- Fixed axle for two free-running wheels on a pool robot's steering carrier. One wheel is braked by a spring; the other must stay free.
- Datum: the carrier's middle, positive toward the braked wheel.
- Carrier: two plastic cheeks, from 8.8 to 11.7 mm on each side, with 7.92 mm holes.
- Wheels: hubs from 12 to 36 mm on each side, bore 8.3 mm.
- Spring: bears on the braked hub's outer end and needs an abutment at +41.25 mm. It pushes with 3 N.
- The free wheel must be kept on with about 0.25 mm of play.
- The well's side walls stand nearly 52 mm from the middle at the axle's height.
- Load: 31 N on each wheel when the robot is set down full.
- Always in chlorinated water.
- Quantity: 60,000 a year.

Chlorinated water asks for 316 stainless. I use 8 mm bright bar, whose drawn surface serves as the journals, so turning only adds ends, grooves and a knurl. Strength is no issue: 31 N at 12.3 mm from the cheek gives 380 N mm, or 8 MPa.

Grooves of 6 mm root diameter and 0.75 mm width take E-clips. Their inner shoulders lie 77.5 mm apart, which puts the clips at -36.25 and +41.25 mm. The axle therefore sits 2.5 mm off the carrier's middle. It is 84 mm long and symmetrical, so it goes in either way round.

The spring tries to pull the axle outward, and the far clip would then brake the free wheel. A knurl in the middle, 18 mm long, prevents that. Because of the offset it bites only in the cheek beside the braked wheel, and the other cheek takes a smooth shaft. Chamfers of 0.5 mm lead the ends in.

The model, in build123d:

```python
"""Rear axle, along z from its own middle, which sits 2.5 mm from the carrier's middle toward the braked wheel.

The knurl, from z = -9 to 9, isn't drawn. It holds the axle in the cheek beside the braked wheel against the spring's pull, so that the other wheel stays free."""

import math
from build123d import *

PLAY = 0.25  # between the free wheel's hub and its clip
HUB_WIDTH = 24
AXLE_D = 8
REAR_X = 24
DRAG_FITTED = 5.25
CLIP_XS = -(REAR_X + HUB_WIDTH / 2 + PLAY), REAR_X + HUB_WIDTH / 2 + DRAG_FITTED
AXLE_HALF, AXLE_SHOULDER, CLIP_GROOVE = 42, (CLIP_XS[1] - CLIP_XS[0]) / 2, (6, 0.75)  # groove for an E-clip DIN 6799 6


def outline(corners, inset=0, z=0, plane=Plane.XY):
    """A face with these corners (x, y, radius), counted anticlockwise, moved in by inset."""
    points, arcs = [Vector(x, y) for x, y, *_ in corners], []
    for k, (here, (_, _, radius)) in enumerate(zip(points, corners)):
        come, go = (here - points[k - 1]).normalized(), (points[(k + 1) % len(points)] - here).normalized()
        turn = math.atan2(come.cross(go).Z, come.dot(go))
        inward = Vector(-come.Y - go.Y, come.X + go.X).normalized()
        here += inward * (inset / math.cos(turn / 2)) + Vector(0, 0, z)
        radius = max(radius - math.copysign(1, turn) * inset, 0.5) if radius else 0
        reach, bulge = radius * abs(math.tan(turn / 2)), math.copysign(radius / math.cos(turn / 2) - radius, turn)
        arcs.append((here - come * reach, here + inward * bulge, here + go * reach))
    edges = []
    for arc, following in zip(arcs, arcs[1:] + arcs[:1]):
        if (arc[0] - arc[2]).length > 1e-6:
            edges.append(Edge.make_three_point_arc(*arc))
        edges.append(Edge.make_line(arc[2], following[0]))
    return plane.from_local_coords(Face(Wire(edges)))


class Turned(BasePartObject):
    """A profile of corners (r, z) or (r, z, radius), revolved about the plane's z."""

    def __init__(self, profile, plane=Plane.XY, mode=Mode.ADD):
        face = outline([(*p, 0)[:3] for p in profile], plane=Plane.XZ)
        super().__init__(plane.from_local_coords(Solid.revolve(face, 360, Axis.Z)), mode=mode)


radius, groove = AXLE_D / 2, AXLE_SHOULDER
end = [(radius, groove), (CLIP_GROOVE[0] / 2, groove), (CLIP_GROOVE[0] / 2, groove + CLIP_GROOVE[1]), (radius, groove + CLIP_GROOVE[1]), (radius, AXLE_HALF - 0.5), (radius - 0.5, AXLE_HALF), (0, AXLE_HALF)]
with BuildPart() as axle:
    Turned([*[(r, -z) for r, z in reversed(end)], *end])

result = axle.part
```
